Wanted: the side wall of a hose drum at the end where the drum locks, 3,000 a year. All radii are from the drum's axis.

- Barrel: 172 mm outside, 234 long, in 1.2 mm sheet. Six tabs on its end, 10 mm wide and 1.5 high, sit at radius 85.4.
- Three M6 tie bolts at radius 72 pull the side walls onto the barrel.
- A plastic bearing sleeve, 48 mm across, has a key 3 mm wide that stands out 2.5 mm.
- An 8 mm lock pin enters at radius 54 and pushes sideways with 410 N. It should find a place at least every third of a turn.
- The drum holds 30 m of 20 mm hose; four layers reach radius 166.
- A fixed tube passes at radius 216.

Hands and hose rub on the edge. Wet use.

Formed sheet gets its stiffness from shape, so 1.2 mm drawing steel is enough. It is pressed, then pierced, so the holes stay true.

The centre is flat to radius 80. A 5 mm step leads to a flat land, where the barrel's end sits with the step inside its mouth. From radius 92 the wall slopes outward at 25°, which stiffens it and gives each layer of hose more width. The rim is at 185 mm, 19 above the fourth layer and 31 clear of the tube.

The edge is curled through 300° at 3 mm radius, away from the hose, so the cut edge is hidden. The paint goes on before curling, because it wouldn't reach inside afterwards.

Three lock slots, 14 mm radially by 9, take the pin. On 1.2 mm sheet 410 N is nominally 43 MPa. Six slots take the barrel's tabs, and a notch in the 48.2 mm centre hole takes the sleeve's key.

The part in CadQuery (millimetres):

```python
"""Inner flange."""

from math import atan2, cos, radians, sin, tan
import cadquery as cq

M6_HOLE = 6.6
FLANGE_T, FLANGE_R, FLAT_R, STEP, LAND_R, DISH = 1.2, 185, 80, 5, 92, 25
CURL_R, CURL = 3, 300  # the rim is curled away from the hose, with its cut edge inside
BARREL_D = 172
TABS = 6
TAB_W = 10
TAB_PLAY = 0.6
TAB_R = (BARREL_D - FLANGE_T) / 2
TIES = 3
TIE_R = 72
LOCK_R, LOCK_SLOT = 54, (14, 9)
SLEEVE_D = 48
SLEEVE_KEY = (3, 2.5)


def dish_z(r):
    """Height of the middle of a flange's land and cone."""
    return STEP + FLANGE_T / 2 + max(r - LAND_R, 0) * tan(radians(DISH))


FLANGE_LINE = [(0, FLANGE_T / 2), (FLAT_R, FLANGE_T / 2), (FLAT_R + 3, dish_z(0)), (LAND_R, dish_z(0))]  # flat, step and land


def sheet_side(line, offset):
    """Ends of the lines and bends on one side of the sheet, from the axis to the curl."""
    points = [(line[0][0], line[0][1] + offset)]
    for p, corner, q in zip(line, line[1:], line[2:]):
        a = atan2(corner[1] - p[1], corner[0] - p[0])
        b = atan2(q[1] - corner[1], q[0] - corner[0])
        t = CURL_R * tan(abs(b - a) / 2)
        for angle, s in ((a, -t), (b, t)):
            points.append((
                corner[0] + s * cos(angle) - offset * sin(angle),
                corner[1] + s * sin(angle) + offset * cos(angle),
            ))
    end, angle = line[-1], radians(DISH)
    points.append((end[0] - offset * sin(angle), end[1] + offset * cos(angle)))
    return points


def draw_side(profile, points):
    """Draw one side of the sheet, with lines and tangent bends in turn."""
    for i in range(1, len(points) - 1, 2):
        profile = profile.lineTo(*points[i]).tangentArcPoint(points[i + 1], relative=False)
    return profile.lineTo(*points[-1])


def flange_form():
    """A flange without holes."""
    root = FLANGE_R - FLANGE_T / 2 - CURL_R * (1 - sin(radians(DISH)))
    line = FLANGE_LINE + [(root, dish_z(root))]
    lower = sheet_side(line, -FLANGE_T / 2)
    upper = sheet_side(line, FLANGE_T / 2)[::-1]

    def curl_point(r, turn):
        angle = radians(DISH - 90 + turn)
        x = root - CURL_R * sin(radians(DISH))
        z = dish_z(root) + CURL_R * cos(radians(DISH))
        return (x + r * cos(angle), z + r * sin(angle))

    outer, inner = CURL_R + FLANGE_T / 2, CURL_R - FLANGE_T / 2
    profile = draw_side(cq.Workplane("XZ").moveTo(*lower[0]), lower)
    profile = (
        profile.threePointArc(curl_point(outer, CURL / 2), curl_point(outer, CURL))
        .lineTo(*curl_point(inner, CURL))
        .threePointArc(curl_point(inner, CURL / 2), upper[0])
    )
    return draw_side(profile, upper).close().revolve(360, (0, 0, 0), (0, 1, 0))


def hole_plane():
    return cq.Workplane("XY", origin=(0, 0, -2 * STEP))


def flange_holes():
    """The keyed centre hole, the tie holes and the tab slots of both flanges."""
    key = (
        hole_plane()
        .center(SLEEVE_D / 2, 0)
        .rect(2 * SLEEVE_KEY[1] + 1, SLEEVE_KEY[0] + 0.4)
        .extrude(4 * STEP)
        .edges("|Z")
        .fillet(0.6)
    )
    ties = hole_plane().polarArray(TIE_R, 0, 360, TIES).circle(M6_HOLE / 2).extrude(4 * STEP)
    tabs = (
        hole_plane()
        .polarArray(TAB_R, 0, 360, TABS)
        .rect(FLANGE_T + 2 * TAB_PLAY, TAB_W + 2 * TAB_PLAY)
        .extrude(4 * STEP)
        .edges("|Z")
        .fillet(0.5)
    )
    return hole_plane().circle(SLEEVE_D / 2 + 0.1).extrude(4 * STEP).union(key).union(ties).union(tabs)


def inner_holes():
    locks = hole_plane().polarArray(LOCK_R, 0, 360, TIES).slot2D(*LOCK_SLOT).extrude(4 * STEP)
    return flange_holes().union(locks)


result = flange_form().cut(inner_holes())
```
